- Two of these lock a comparator's saddle after it has been swung to a thread's helix angle. Fingers work them from below, without a tool.
- Focus slide: 14 thick, with an arc slot 6.2 wide at 136 from the pivot. The clamp travels 6.5° each way in it.
- Saddle: lies on the slide and has an M6 thread over the slot. It is 12 thick there, and cables run on top, so nothing may stand out.
- Under the slide, at one of the two places, lies a scale of 1.5 sheet. Its opening is 50 wide and ends 10 outside the slot's middle line.
- Load: a hand pushing 50 N sideways at the table's end, 320 from the pivot, or 16 N m on both clamps together. The faces are greased.
- Oil mist; 400 a year.

Finger torque has to hold 16 N m at the pivot. About 1 N m on a 24 mm knurled head pulls an M6 thread with 1 / (0.2 × 0.006) = 830 N. At a friction of 0.1 and a radius of 136 mm that holds 11 N m, so two clamps hold 22.

The clamp is one turned piece of free-cutting steel, blackened. Its shank is 23 mm long: 14 pass the slide, 9 engage the saddle, and the tip stays 3 mm below the saddle's upper face.

Between shank and head is a neck, Ø14 × 8 mm. It bears on 3.9 mm of iron at each side of the slot, and it fits the scale's opening through the whole swing. The head would not: its radius of 12 mm is more than the 10 mm there. The neck keeps it 6.5 mm below the sheet. A 2 mm undercut ends the thread under the neck.

The part in FreeCAD (millimetres):

```python
"""Helix clamp, drawn upside down: z = 0 is the neck's face that bears on the slide, and +z points down in the machine."""

import FreeCAD as App
import Part
from FreeCAD import Vector

PITCH = {3: 0.5, 4: 0.7, 5: 0.8, 6: 1, 8: 1.25, 10: 1.5}
RELIEF = 2


def rod(d, span):
    return Part.makeCylinder(d / 2, span[1] - span[0], Vector(0, 0, span[0]))


def undercut(thread, pitch, z):
    """The relief of an outside thread, from z upward."""
    span = (z, z + RELIEF)
    return rod(thread, span).cut(rod(thread - 1.5 * pitch, span))


def rim(shape, z):
    """The circular edge of a rod at height z."""
    return [e for e in shape.Edges
            if isinstance(e.Curve, Part.Circle) and abs(e.CenterOfMass.z - z) < 1e-6]


thread = 6
length = 23
head = 24
height = 8
neck = 8

shank = rod(thread, (-length, 0))
shank = shank.makeChamfer(0.7, rim(shank, -length))

knob = rod(head, (neck, neck + height))
knob = knob.makeFillet(0.5, rim(knob, neck))
knob = knob.makeFillet(1.5, rim(knob, neck + height))

part = shank.multiFuse([rod(14, (0, neck)), knob]).removeSplitter()
part = part.cut(undercut(thread, PITCH[thread], -RELIEF)).removeSplitter()

result = part
Part.show(result)
```
